Along each side of a robot's belt deck runs a rail that keeps cartons on the belt. It also covers a sensor and frames a light.

Heights count from the deck's underside, lengths from its middle, depths inward from its outer face.
- The belt's surface is at 80 mm; the rail must stand at least 20 mm above it.
- The fascia below is 600 mm long and 38 mm deep. Its top is at 84 mm, but drops to 56 mm between ±134 mm, sloping back up to ±195 mm.
- A light lens, 256 x 10 mm, is centred at 61.5 mm in that dip.
- A metal shelf's top is at 87 mm. It has 4.2 mm holes at ±150 and ±206 mm, 16.5 mm deep.
- On the shelf, at ±232 mm, stand a light sensor and the reflector for the sensor across the belt, each 32 mm wide and up to 101 mm high with their screws. They look inward at 92.5 mm.

In a hard stop a carton leans on the rail with 35 N. We need 2,000 a year.

A long hollow cap with an apron, windows and bosses is a job for injection moulding. PC-ABS stands knocks in a cold hall, and black hides scuffs from cartons.

The rail is a shell with 2.5 mm walls, open below, 600 mm long and 38 mm deep. Its top is at 107 mm, 27 mm over the belt, and clears the sensor's screws. The ends are rounded with 15 mm and the long edges with 4 mm, so cartons slide along without catching. The walls have 1° of draft.

The outer wall drops into the fascia's dip with a 0.4 mm seam, and is cut out round the light's lens. The inner wall has two windows, 16 to 18 mm wide, for sensor and reflector.

Four bosses stand on the shelf and take tapping screws from below, so no screw shows. Eight thin cross ribs, four of them at the bosses, tie both walls to the top against a leaning carton.

The part in build123d (millimetres):

```python
"""Rail."""

import math
from functools import cache
from build123d import *

SIDES = (1, -1)
DRAFT = 1
STANDING = (Align.CENTER, Align.CENTER, Align.MIN)
WALL = 2.5
SEAM = 0.4
LIGHT_H = 10
DECK_W = 600
DECK_L = 500
DECK_H = 107
FASCIA_H = 84
FASCIA_DEEP = 38
CORNER_R = 4
APRON_X, APRON_Z, RAIL_END_R = (134, 195), 56, 15
LAMP_L, LAMP_Z = 256, 61.5
RAIL_SCREW_X, RAIL_RIB_X, SHELF_Y = (-206, -150, 150, 206), (-90, -30, 30, 90), 233.5
EYE_X = 232
SHELF_Z = 87


def outline(points, plane=Plane.XY):
    """A closed sketch through (u, v) corners; a third number rounds that corner, or chamfers it if negative."""
    corners = [Vector(*p[:2]) for p in points]
    if sum(a.cross(b).Z for a, b in zip(corners, corners[1:] + corners[:1])) < 0:
        return outline(points[::-1], plane)
    turns = []
    for k, (p, c) in enumerate(zip(points, corners)):
        size = p[2] if len(p) > 2 else 0
        a, b = (corners[k - 1] - c).normalized(), (corners[(k + 1) % len(points)] - c).normalized()
        half = math.radians(a.get_angle(b)) / 2
        if size > 0:
            back = size / math.tan(half)
            turns.append([c + a * back, c + (a + b).normalized() * (size / math.sin(half) - size), c + b * back])
        else:
            turns.append([c - a * size, c - b * size] if size else [c])
    edges = []
    for turn, following in zip(turns, turns[1:] + turns[:1]):
        if len(turn) > 1:
            edges.append((Edge.make_three_point_arc if len(turn) == 3 else Edge.make_line)(*turn))
        if (following[0] - turn[-1]).length > 1e-6:
            edges.append(Edge.make_line(turn[-1], following[0]))
    return plane * Face(Wire(edges))


def mirrored(half):
    """The corners of a symmetric outline from those of its one half."""
    return [*half, *[(-p[0], *p[1:]) for p in half[::-1]]]


def oblong(u0, u1, v0, v1, r=0):
    return [(u0, v0, r), (u1, v0, r), (u1, v1, r), (u0, v1, r)]


def facing_front(y):
    """The plane at y on which x and z are drawn; it extrudes toward the front."""
    return Plane.XZ.offset(-y)


@cache
def rail_body(inset):
    """A rail as one solid, drawn on down to z = 0; its face lies at y = 0 on the fascia's top."""
    i = inset - FASCIA_H * math.tan(math.radians(DRAFT))
    with BuildPart() as body:
        extrude(outline(oblong(i - DECK_W / 2, DECK_W / 2 - i, i, FASCIA_DEEP - i)), DECK_H - inset, taper=DRAFT)
        fillet(body.edges().group_by(Axis.Z)[-1].sort_by(SortBy.LENGTH)[:2], RAIL_END_R - inset)
        fillet([e for e in body.edges() if e.center().Z > 1 and abs(e.center().Y - FASCIA_DEEP / 2) > 5], CORNER_R - inset)
    return body.part


sole, boss_y = FASCIA_H + SEAM, DECK_L / 2 - SHELF_Y
with BuildPart() as rail:
    add(rail_body(0))
    add(rail_body(WALL), mode=Mode.SUBTRACT)
    extrude(outline(oblong(WALL + 1, 60, -1, sole), Plane.YZ), DECK_W, both=True, mode=Mode.SUBTRACT)
    lamp_top = LAMP_Z + LIGHT_H / 2 + 0.2
    extrude(outline(mirrored([(LAMP_L / 2 + 0.2, lamp_top, 3), (LAMP_L / 2 + 0.5, APRON_Z + SEAM), (APRON_X[0], APRON_Z + SEAM), (APRON_X[1], sole), (DECK_W, sole), (DECK_W, -1)]), facing_front(-5)), -12, mode=Mode.SUBTRACT)
    for s in SIDES:  # windows of the light barriers
        extrude(outline([(s * EYE_X - 9, sole - 1), (s * EYE_X + 9, sole - 1), (s * EYE_X + 8, SHELF_Z + 11, 2), (s * EYE_X - 8, SHELF_Z + 11, 2)], facing_front(FASCIA_DEEP + 2)), 8, mode=Mode.SUBTRACT)
    for x in RAIL_RIB_X + RAIL_SCREW_X:  # ribs
        extrude(outline([(x - 0.6, SHELF_Z + 8), (x + 0.6, SHELF_Z + 8), (x + 0.8, DECK_H - 1.8), (x - 0.8, DECK_H - 1.8)], facing_front(FASCIA_DEEP - 2)), FASCIA_DEEP - 4)
    for x in RAIL_SCREW_X:  # screw bosses
        with Locations((x, boss_y, SHELF_Z)):
            Cone(3.5, 3.8, DECK_H - SHELF_Z - 1, align=STANDING)
            Cone(1.42, 1.25, DECK_H - SHELF_Z - WALL - 1, align=STANDING, mode=Mode.SUBTRACT)

result = rail.part
```
